- Lower shell of a toy's solar module, 8 g in all.
- Datum: the seam with the frame above, over the hinge axis; aft is positive.
- Frame: 33.2 mm wide, from -25 to +25.4, with a round front. Its 1.5 x 2.4 mm pins sit at -20.6 on the centre line, and at 21.3, 11.4 each side. A child closes it with 60 N.
- Panel: 26 x 30.6 x 2.5 mm, centre at -1.9, face at the seam. It rests on two 2 mm foam pads, 8 x 12 mm, 7.8 each side.
- Two springs, 4.2 mm across, 7 each side and 1.1 down, from 14.3 to 22.8. Wires reach them from below at 17 to 19.2; the coils must be free to open.
- A link's fork, 4 mm wide, clips onto a 2.9 mm bar, 5.9 down, and turns about it by 85 degrees or more.
- 500,000 a year.

The hinge bar decides the depth. Its underside is 7.35 mm below the seam, so the rear of the tray is 7.5 mm deep, while the front needs only 5.6.

A channel 4.3 mm wide runs along the middle and gives the fork 0.15 mm on each side. Its roof is open around the bar, so that the fork can wrap over it. The mould halves meet at the bar's centre and leave it fully round without a slide.

The tray is moulded in ABS with 1.1 mm walls and a slotted floor. Raised lands carry the pads at one level where the floor drops.

The springs lie in 4.5 mm seats that open upward, with 0.7 mm beyond their rear ends for the coils to spread. Cross slots below them admit the wires. Three bosses take the frame's pins, with long lead-ins so that a thumb can close the seam.

The part in FreeCAD (millimetres):

```python
"""Panel tray."""

import math
import FreeCAD as App
import Part
from FreeCAD import Vector

WALL, RIB_T = 1.1, 1
DRAFT = 0.7
CRUSH, HOLE_PLAY = 0.08, 0.14  # a push fit has three flats that are tight on the pin, and three that are clear
FRAME_FUNNEL = 1.2
BAR_D = 2.9
POD_BORE = 4.5
PIN_D = 1.5
PIN_L = 2.4
MODULE_W, MODULE_FRONT, MODULE_REAR, MODULE_NOSE_L = 33.2, -25, 25.4, 13.5
MODULE_TAIL_W = 14
CROSS_SLOT_X, CROSS_SLOT_Y = 3.7, (17, 19.2)
TRAY_FRONT_H, TRAY_REAR_H, TRAY_EDGE_R, TRAY_RAMP_Y, TRAY_SIDE_IN = 5.6, 7.5, 4.4, (-11, -1), 2
TRAY_BAR_Z, KEEL_W, KEEL_ROOF_Z, KEEL_GAP_Y = -5.9, 4.3, -3.8, (-4.2, 5)
KEEL_HOLES_Y, KEEL_HOLE_W = [(-16.4, -5.3), (6.1, 12.3), (15.5, 23.3)], 3.6
TRAY_SLOTS = [(4.1, 5.9, -19.6), (6.9, 9.7, -19)]  # from x, to x, front end
TRAY_SLOT_END, TRAY_WINDOW_X, TRAY_WINDOW_Y = 3.5, (4.1, 13.2), (4.5, 8.3)
FRAME_PINS = [(0, -20.6), (-11.4, 21.3), (11.4, 21.3)]
PANEL_L = 30.6
PANEL_T = 2.5
PANEL_Y = -1.9
PAD_T = 2
PAD_Z, PAD_LAND_X = -PANEL_T - PAD_T, (5.4, 10.8)  # ribs carry the front floor's level on under the pads
PANEL_SPRING_X, PANEL_SPRING_Z = 7, -1.1
SPRING_WIRE = 0.5
SPRING_TURNS = 17
SPRING_PITCH = SPRING_WIRE  # coil on coil, with 1.3 N of initial tension: a bared end of 0.4 is pinched with 6 N
SPRING_BEND_R = 0.75
SPRING_ROOM = 0.7  # beyond a spring's end, for its coils to open
SPRING_L = SPRING_PITCH * SPRING_TURNS
PANEL_END = PANEL_Y + PANEL_L / 2
PANEL_SPRING_Y = PANEL_END + SPRING_BEND_R + 0.1
BOTH = (-1, 1)


def tan(degrees):
    return math.tan(math.radians(degrees))


def block(xs, ys, tip, root, draft=DRAFT):
    """A rib, or the steel of a slot: xs by ys at the height tip, growing by the draft toward root."""
    wires = []
    for z in (tip, root):
        grow = abs(z - tip) * tan(draft)
        x1, x2 = min(xs) - grow, max(xs) + grow
        y1, y2 = min(ys) - grow, max(ys) + grow
        corners = [Vector(x1, y1, z), Vector(x2, y1, z), Vector(x2, y2, z), Vector(x1, y2, z)]
        wires.append(Part.makePolygon(corners + corners[:1]))
    return Part.makeLoft(wires, True, True)


def boss(x, y, d, tip, root):
    """A round boss, d across at the height tip, growing by the draft toward root."""
    height = abs(root - tip)
    cone = Part.makeCone(d / 2, d / 2 + height * tan(DRAFT), height, Vector(x, y, tip), Vector(0, 0, root - tip))
    if x > 0:  # keeps the seam on the outer side, where a rib covers it
        cone.rotate(Vector(x, y, tip), Vector(0, 0, 1), 180)
    return cone


def pin_hole(x, y, d, mouth, floor, lead=0.2, tight=CRUSH, play=HOLE_PLAY, funnel=0):
    """The steel of an upright, six-sided hole that grips a pin of diameter d."""
    r = (d - tight) / 2
    prisms = []
    for flat, turn in ((r, 0), ((d + play) / 2, 180)):  # the flats give like crush ribs, so the hub doesn't crack
        corners = []
        for i in range(3):
            a = math.radians(turn + 120 * i)
            corners.append(Vector(x + 2 * flat * math.cos(a), y + 2 * flat * math.sin(a), mouth))
        face = Part.Face(Part.makePolygon(corners + corners[:1]))
        prisms.append(face.extrude(Vector(0, 0, floor - mouth)))
    cone = Part.makeCone(r * 1.16 + lead, r * 0.9, lead + r * 0.26 + funnel,
                         Vector(x, y, mouth), Vector(0, 0, floor - mouth))  # lead-in
    return prisms[0].common(prisms[1]).fuse(cone)


def rod_y(x, z, d, ys):
    """A cylinder that lies fore and aft."""
    return Part.makeCylinder(d / 2, ys[1] - ys[0], Vector(x, ys[0], z), Vector(0, 1, 0))


def rod_x(y, z, d, length):
    """A cylinder that lies across the centre line."""
    return Part.makeCylinder(d / 2, length, Vector(-length / 2, y, z), Vector(1, 0, 0))


def module_plan(inset=0, front=None):
    """The module's outline, with its round nose or cut off straight at y = front."""
    half, shoulder = MODULE_W / 2 - inset, MODULE_FRONT + MODULE_NOSE_L
    flat, rear = MODULE_TAIL_W / 2, MODULE_REAR - inset
    r = half - flat
    bend = r * math.sqrt(0.5)
    if front is None:
        start = shoulder
        ellipse = Part.Ellipse(Vector(0, shoulder, 0), half, MODULE_NOSE_L - inset)
        nose = Part.ArcOfEllipse(ellipse, math.pi, 2 * math.pi)
    else:
        start = front
        nose = Part.LineSegment(Vector(-half, front, 0), Vector(half, front, 0))
    curves = [
        nose,
        Part.LineSegment(Vector(half, start, 0), Vector(half, rear - r, 0)),
        Part.Arc(Vector(half, rear - r, 0), Vector(flat + bend, rear - r + bend, 0), Vector(flat, rear, 0)),
        Part.LineSegment(Vector(flat, rear, 0), Vector(-flat, rear, 0)),
        Part.Arc(Vector(-flat, rear, 0), Vector(-flat - bend, rear - r + bend, 0), Vector(-half, rear - r, 0)),
        Part.LineSegment(Vector(-half, rear - r, 0), Vector(-half, start, 0)),
    ]
    return Part.Wire([c.toShape() for c in curves])


def rounded_rectangle(xs, ys, r, z):
    x1, x2, y1, y2 = min(xs), max(xs), min(ys), max(ys)
    arcs = []
    for x, y, start in ((x2 - r, y1 + r, 270), (x2 - r, y2 - r, 0), (x1 + r, y2 - r, 90), (x1 + r, y1 + r, 180)):
        angles = [math.radians(start + a) for a in (0, 45, 90)]
        arcs.append([Vector(x + r * math.cos(a), y + r * math.sin(a), z) for a in angles])
    edges = []
    for i, arc in enumerate(arcs):
        edges.append(Part.Arc(*arc).toShape())
        edges.append(Part.LineSegment(arc[2], arcs[(i + 1) % 4][0]).toShape())
    return Part.Wire(edges)


def cross_slots(tip, root, grow=0):
    """The wires are pushed between the panel springs' coils through these."""
    return [block((s * (CROSS_SLOT_X - grow), s * MODULE_W), (CROSS_SLOT_Y[0] - grow, CROSS_SLOT_Y[1] + grow), tip, root) for s in BOTH]


SPRING_SEAT_Y = (PANEL_END - 1, PANEL_SPRING_Y + SPRING_L + SPRING_ROOM)


def spring_seats():
    return [rod_y(s * PANEL_SPRING_X, PANEL_SPRING_Z, POD_BORE, SPRING_SEAT_Y) for s in BOTH]


def spring_mouths():
    """Above the springs' axes, the tray's seats open toward the seam."""
    return [block((s * PANEL_SPRING_X - POD_BORE / 2, s * PANEL_SPRING_X + POD_BORE / 2), SPRING_SEAT_Y, PANEL_SPRING_Z, 0, draft=5) for s in BOTH]


def tray_form(under):
    """The tray as a solid, `under` mm below its outer face: a shallow bowl with a deeper rear."""
    bottom = under - TRAY_FRONT_H
    form = Part.Face(module_plan(under)).extrude(Vector(0, 0, bottom))
    form = form.makeFillet(TRAY_EDGE_R - under, [e for e in form.Edges if e.CenterOfMass.z < bottom + 0.01])
    bottom = under - TRAY_REAR_H
    wires = []
    for z, inset, front in ((0, 0.1, TRAY_RAMP_Y[0]), (bottom, TRAY_SIDE_IN, TRAY_RAMP_Y[1])):
        wires.append(module_plan(under + inset, front + under / 2).translated(Vector(0, 0, z)))
    form = form.fuse(Part.makeLoft(wires, True, True)).removeSplitter()
    edges = [e for e in form.Edges if e.CenterOfMass.z < bottom + 0.01 and e.CenterOfMass.y > 5]
    return form.makeFillet(1.4 - under, edges)


def tray_bar():
    return rod_x(0, TRAY_BAR_Z, BAR_D, KEEL_W + WALL)


def keel_gap():
    """The link's fork reaches up through the keel's roof here."""
    half = KEEL_W / 2 + (KEEL_ROOF_Z - TRAY_BAR_Z) * tan(DRAFT)
    return block((-half, half), KEEL_GAP_Y, TRAY_BAR_Z, 0).cut(tray_bar())


def tray_room():
    keel, floor = KEEL_W / 2 + 1, -TRAY_REAR_H
    ribs = [block((-keel, keel), (MODULE_FRONT, MODULE_REAR), KEEL_ROOF_Z + 1, floor)]
    ribs += cross_slots(0, floor, grow=1)
    ribs += [boss(x, y, PIN_D + 2, 0, floor) for x, y in FRAME_PINS]
    for s in BOTH:
        x, y = FRAME_PINS[-1]
        ribs.append(block((s * x, s * MODULE_W), (CROSS_SLOT_Y[1], y + RIB_T), 0, floor))  # joins a rear boss fully to its corner
        ribs.append(block([s * x for x in PAD_LAND_X], (TRAY_RAMP_Y[0], TRAY_WINDOW_Y[0]), PAD_Z, floor))
    room = tray_form(WALL)
    for rib in ribs:
        room = room.cut(rib)

    holes = [pin_hole(x, y, PIN_D, 0, -PIN_L - 0.3, funnel=FRAME_FUNNEL) for x, y in FRAME_PINS]
    holes += spring_seats()
    holes += spring_mouths()
    holes.append(keel_gap())
    r, z = KEEL_HOLE_W / 2, KEEL_ROOF_Z
    for front, rear in KEEL_HOLES_Y:
        curves = [
            Part.LineSegment(Vector(r, front + r, z), Vector(r, rear - r, z)),
            Part.Arc(Vector(r, rear - r, z), Vector(0, rear, z), Vector(-r, rear - r, z)),
            Part.LineSegment(Vector(-r, rear - r, z), Vector(-r, front + r, z)),
            Part.Arc(Vector(-r, front + r, z), Vector(0, front, z), Vector(r, front + r, z)),
        ]
        holes.append(Part.Face(Part.Wire([c.toShape() for c in curves])).extrude(Vector(0, 0, 1.2)))
    return room.multiFuse(holes).removeSplitter()


def tray_windows():
    below, top = -TRAY_REAR_H - 1, -3
    keel = block((-KEEL_W / 2, KEEL_W / 2), (MODULE_FRONT - 1, MODULE_REAR + 1), KEEL_ROOF_Z, below)
    keel = keel.cut(keel_gap()).cut(tray_bar())
    windows = []
    taper = (top - below) * tan(DRAFT)
    for s in BOTH:
        for inner, outer, front in TRAY_SLOTS:
            r = (outer - inner) * 0.4
            wires = []
            for z, inset in ((below, 0), (top, taper)):
                xs = (s * (inner + inset), s * (outer - inset))
                wires.append(rounded_rectangle(xs, (front + inset, TRAY_SLOT_END - inset), r - inset, z))
            windows.append(Part.makeLoft(wires, True, True))
        windows.append(block([s * x for x in TRAY_WINDOW_X], TRAY_WINDOW_Y, WALL - TRAY_REAR_H, below))
    windows += cross_slots(0, below)
    return keel.multiFuse(windows).removeSplitter()


tray = tray_form(0).cut(tray_room()).cut(tray_windows())

result = tray.removeSplitter()
Part.show(result)
```
